- Carries a customer's gripping finger and slides 16 mm outward. Datum: gripper's middle and channel floor, jaw closed.
- Guide: hard-anodised aluminium channel, 26 wide, ending at X 96. Three grooves a side, 37 across, 4.9 wide at the mouth, 15° flanks, centred 4, 10.5 and 17 up.
- Drive: a T-hook, 21 wide on an 11 web, head 10 high, faces 40.1° from vertical. At height 8.5 its core ends at X 6 and its faces lie at X 15 and 23. It rises 19 over the stroke, pushing with up to 4,700 N and pulling with up to 4,400 N on one face.
- A fixed plate covers X 0–28, from 27.8 to 30.3 up.
- Finger: M10 threads at X 39 and 71, 14 mm sleeve seats, face 31 up; 4,300 N upward.
- Switch cam, 15 wide and 11 high, on a 29 long screw, axis 6 up, starting at X 51; an M2.5 screw holds it.
- Greased, dry air; 3,000 a year.

Sliding flanks and a hook face under up to 4,700 N call for a hard skin on a tough core. The jaw is milled from 16MnCr5, case-hardened and ground on its working faces.

It runs from X 1 to X 80, so it ends flush with the channel when open. Each rib flank has 0.02 mm of play. Straight roots 2.5 mm wide between the ribs let the grinding wheel run out. Ground cheeks above the ribs, 25.94 mm apart, hold the jaw sideways.

The inner top steps down to 27.5 mm and passes 0.3 mm under the plate. A slanted T-slot takes the hook. At full opening its lips still overlap the hook by 7.5 mm of height, or about 84 mm², so a pull of 4,400 N gives 52 MPa.

A groove 16 mm wide in the underside houses the cam. The outer M10 hole opens into it, so a finger bolt there must reach no more than 19 mm down. The inner hole is blind and its thread ends 15.5 mm down, so its bolt must reach no deeper than that, or it jams before it clamps the finger.

The model, in CadQuery:

```python
"""Base jaw."""

from math import atan, cos, degrees, radians, tan
import cadquery as cq

JAW_STROKE = 16
PISTON_STROKE = 19
SLOPE = JAW_STROKE / PISTON_STROKE
WEDGE_ANGLE = degrees(atan(SLOPE))
LEAD_IN, EDGE, TAP_LEAD = 0.5, 0.3, 0.2  # chamfers of bores, of seats and edges, and of tapped holes
FLOOR_Z = 46
CHANNEL_W, GUIDE_W = 26, 37
RIBS, RIB_PITCH, FIRST_RIB = 3, 6.5, 4
RIB_ROOT, FLANK_ANGLE = 4.9, 15
FLANK_PLAY, SIDE_PLAY = 0.02, 0.03  # at each ground face; the hard coat takes 0.012 of it, and each jaw is ground to match its housing
ROOT_PLAY, TIP_PLAY = 0.15, 0.2
RIB_HEIGHTS = [FIRST_RIB + i * RIB_PITCH for i in range(RIBS)]
POCKET_Z = 44
G18 = 9.728
G18_CORE = 8.8
WEDGE_W = 21
WEDGE_H = 10
NECK_W = 11
CORE_X, PULL_X, PUSH_X = 6, 15, 23
WEDGE_Z = POCKET_Z + 0.5  # the head's underside when closed
HOOK_PLAY, HOOK_SIDE, NECK_SIDE, LIP_PLAY = 0.04, 0.25, 0.7, 0.5
JAW_IN, JAW_STEP, JAW_OUT = 1, 30, 80
JAW_UNDER, JAW_LOW, JAW_H = 0.2, 27.5, 31
JAW_W, JAW_CORE, JAW_SPAN = CHANNEL_W - 2 * SIDE_PLAY, CHANNEL_W - 2 * ROOT_PLAY, GUIDE_W - 2 * TIP_PLAY
RUN_OUT = 2.5  # width of the grooves' roots, where the grinding wheel runs out
CHEEK_Z = RIB_HEIGHTS[-1] + (RIB_PITCH + RUN_OUT) / 2  # above this, ground cheeks hold the jaw sideways
RIB_LEAD = 3  # the ribs' inner ends are bevelled
FINGER_X, FINGER_PITCH = 39, 32  # finger face: 2 x M10 with seats for 14 mm centring sleeves
FINGER_THREAD, FINGER_DEPTH, FINGER_DRILL = 10, 15.5, 18
FINGER_SEAT, FINGER_SEAT_DEPTH = 14, 4.5
CAM_SLOT_X, CAM_SLOT_W, CAM_SLOT_H, CAM_SLOT_R = 51, 16, 11.8, 4.5
CAM_Z = 6
LOCK_SCREW = 2.5
LOCK_THREAD, LOCK_DRILL = 7, 8.5
TAP_DRILL = {2: 1.6, 2.5: 2.05, 3: 2.5, 5: 4.2, 8: 6.8, 10: 8.5, G18: G18_CORE}
DRILL_POINT = tan(radians(20))  # 140 degree drills


def turned(profile):
    """A solid of revolution about Z through (radius, z) points."""
    return cq.Workplane("XZ").polyline(profile).close().revolve(360, (0, 0), (0, 1))


def bore(*steps, lead=LEAD_IN, point=False):
    """A stepped hole down from z = 0 through (diameter, depth) steps, with a lead-in and a drill's point."""
    profile, top = [(0, 0), (steps[0][0] / 2 + lead, 0)], lead
    for d, depth in steps:
        profile += [(d / 2, -top), (d / 2, -depth)]
        top = depth
    profile.append((0, -top - point * DRILL_POINT * steps[-1][0] / 2))
    return turned(list(dict.fromkeys(profile)))


def tapped(d, thread, drill, lead=TAP_LEAD):
    """A blind tapped hole down from z = 0."""
    return bore((d, thread), (TAP_DRILL[d], drill), lead=lead, point=True)


def rib_half(y, play=0):
    """Half the thickness of a guide rib at the distance y from the middle."""
    return RIB_ROOT / 2 - (y - CHANNEL_W / 2) * tan(radians(FLANK_ANGLE)) - play / cos(radians(FLANK_ANGLE))


def guide_section(flank, bottom, above):
    """The multi-tooth section as (y, z) points from the channel's floor; flank is half a rib, from its root to its tip, and above is the side over the ribs."""
    side = [(flank[0][0], bottom)]
    for z in RIB_HEIGHTS:
        side += [(y, z - half) for y, half in flank] + [(y, z + half) for y, half in reversed(flank)]
    side += above
    return side + [(-y, z) for y, z in reversed(side)]


def jaw_flank():
    """Half a rib of the jaw: straight along the wheel's run-out, then tapered."""
    half = (RIB_PITCH - RUN_OUT) / 2
    knee = CHANNEL_W / 2 + (rib_half(CHANNEL_W / 2, FLANK_PLAY) - half) / tan(radians(FLANK_ANGLE))
    return [(JAW_CORE / 2, half), (knee, half), (JAW_SPAN / 2, rib_half(JAW_SPAN / 2, FLANK_PLAY))]


def slanted(x0, x1, top):
    """A band between two wedge faces that pass through x0 and x1 at the height top, as (x, z) points."""
    return [(x + SLOPE * (top - z), z) for x, z in ((x0, -10), (x1, -10), (x1, 40), (x0, 40))]


top = WEDGE_Z + WEDGE_H - FLOOR_Z  # the wedge's top when closed
play = HOOK_PLAY / cos(radians(WEDGE_ANGLE))

# Ribbed body, stepped down where it passes under the top plate
section = guide_section(jaw_flank(), JAW_UNDER, [(JAW_CORE / 2, CHEEK_Z), (JAW_W / 2, CHEEK_Z), (JAW_W / 2, JAW_H)])
step = cq.Workplane("XY", origin=(0, 0, JAW_LOW)).box(2 * JAW_STEP, JAW_SPAN, JAW_H, centered=(True, True, False))
jaw = (
    cq.Workplane("YZ", origin=(JAW_IN, 0, 0))
    .polyline(section)
    .close()
    .extrude(JAW_OUT - JAW_IN)
    .cut(step)
    .faces(">Z")
    .edges()
    .chamfer(EDGE)
)
bevel = (
    cq.Workplane("XY")
    .polyline([(JAW_IN, JAW_CORE / 2), (JAW_IN + RIB_LEAD, JAW_SPAN / 2), (JAW_IN, JAW_SPAN / 2)])
    .close()
    .extrude(JAW_H)
)
jaw = jaw.cut(bevel).cut(bevel.mirror("XZ"))

# Slanted T-slot: room for the wedge's core, the gap between the lips, and the hook's track
for x0, x1, width in (
    (-JAW_STEP, CORE_X + LIP_PLAY, WEDGE_W + 2 * HOOK_SIDE),
    (CORE_X, PULL_X, NECK_W + 2 * NECK_SIDE),
    (PULL_X - play, PUSH_X + play, WEDGE_W + 2 * HOOK_SIDE),
):
    jaw = jaw.cut(cq.Workplane("XZ").polyline(slanted(x0, x1, top)).close().extrude(width / 2, both=True))

# Groove for the switch cam, and the thread of its locking screw
cam_slot = (
    cq.Workplane("XY", origin=(CAM_SLOT_X, 0, 0))
    .box(JAW_OUT, CAM_SLOT_W, CAM_SLOT_H, centered=(False, True, False))
    .edges("|Z")
    .fillet(CAM_SLOT_R)
)
lock = (
    tapped(LOCK_SCREW, LOCK_THREAD, LOCK_DRILL)
    .rotate((0, 0, 0), (0, 1, 0), 90)
    .translate((CAM_SLOT_X, 0, CAM_Z))
)
jaw = jaw.cut(cam_slot).cut(lock)

# Finger holes: the inner one is blind, the outer one runs into the groove
seat = (FINGER_SEAT, FINGER_SEAT_DEPTH)
inner = bore(seat, (FINGER_THREAD, FINGER_DEPTH), (TAP_DRILL[FINGER_THREAD], FINGER_DRILL), lead=EDGE)
outer = bore(seat, (FINGER_THREAD, JAW_H - CAM_SLOT_H), lead=EDGE)
jaw = jaw.cut(inner.translate((FINGER_X, 0, JAW_H)))
jaw = jaw.cut(outer.translate((FINGER_X + FINGER_PITCH, 0, JAW_H)))

result = jaw
```
